- Gives lift beside the batteries of a 1,500 m vehicle; four in a row on each side, 32 a year.
- Datum: the hull's axis; y outward, z up.
- Bay length: 365 mm between a frame and a ring. The row needs at least 2 mm of play, which 3 mm soft pads take up.
- Outside: a removable skin of 261.5 mm inside radius.
- Above and below: rails 25 mm wide, centred on radial lines 18° above and 48° below the horizontal.
- Inside: battery packs out to y = 192.5, from z = −135 up; their deck reaches y = 150, from z = −145 to −135.
- A 6 mm cable runs along the hull at y = 204, z = −20. Its plug is 19 mm across.
- It must come out sideways without tools once the skin is off.

Ordinary foam would be crushed at 15 MPa, so I use syntactic foam; a grade of 385 kg/m³ suits this depth. Each slab is 90.75 mm thick, so four make 363 mm and leave the 2 mm of play.

The faces toward the two rails spread outward. The slab therefore goes in from the side like a wedge, stops against the rails, and is kept there by the skin, with no screws. Its inner face stands at y = 196, 3.5 mm off the packs. Below z = −141 it reaches in to y = 160, using the space beside the deck. The outer radius of 261.3 mm fills the bay to the skin.

A 24 mm high groove takes the cable and lets its plug through. The profile is the same all along, so a router cuts it from flat slab, and the same piece turned end for end fits the other side. Each holds about 1.1 l, worth 0.7 kg of lift.

The model, in build123d:

```python
"""Aft flank foam. Here x points outward and y up (the brief's y and z), from the hull's axis; z runs along the hull."""

from math import floor
from build123d import *

HULL_R = 533 / 2
WALL = 5
SEAT_R = HULL_R - WALL
JOINTS = NOSE_JOINT, DOCK_JOINT, TAIL_JOINT = 1040, 1320, 2100
LAND = 30
SEAT = 20
SPIGOT_L = 25
UPPER_AZ = [18, 162]
LOWER_AZ = [228, 312]
RAIL_W = 25
BATTERY_BAY = (DOCK_JOINT + LAND / 2 + SPIGOT_L, TAIL_JOINT - LAND / 2 - SEAT)
FRAME_T = 20
FOAM_PLAY = 2
PLUG_WAY = 24
DECK_Z = -145
DECK_T = 10
DECK_W = 300
DECK_TOP = DECK_Z + DECK_T
PACK = (135, 385, 210)
MID_FRAME_X = 1680
FLANK_Y, FLANK_FOOT_Y, FLANK_WAY = PACK[1] / 2 + 3.5, DECK_W / 2 + 10, (204, -20)  # the 6 mm cable lies in the way
FROM_END = (Align.MIN, Align.CENTER)


def slab_t(bay, count):
    """Thickness of a block's slabs, rounded down to a quarter of a millimetre."""
    return floor(4 * (bay - FOAM_PLAY) / count) / 4


CROWN_SLABS = 4
AFT_SLAB_T = slab_t(BATTERY_BAY[1] - MID_FRAME_X - FRAME_T, CROWN_SLABS)
t = AFT_SLAB_T

with BuildPart() as part:
    with BuildSketch():
        with Locations((FLANK_FOOT_Y, 0)):
            Rectangle(HULL_R, 2 * HULL_R, align=FROM_END)
        Circle(SEAT_R - 0.2, mode=Mode.INTERSECT)
        for a, side, edge in ((UPPER_AZ[0], -1, Align.MIN), (LOWER_AZ[1], 1, Align.MAX)):
            with Locations(Rot(0, 0, a) * Pos(0, side * RAIL_W / 2)):
                Rectangle(2 * HULL_R, HULL_R, align=(Align.MIN, edge), mode=Mode.SUBTRACT)
        with Locations((0, DECK_TOP - 6)):
            RectangleRounded(2 * FLANK_Y, 2 * HULL_R, 12, align=(Align.CENTER, Align.MIN), mode=Mode.SUBTRACT)
        with Locations((0, FLANK_WAY[1])):
            SlotCenterToCenter(2 * FLANK_WAY[0], PLUG_WAY, mode=Mode.SUBTRACT)
    extrude(amount=t)

result = part.part
```
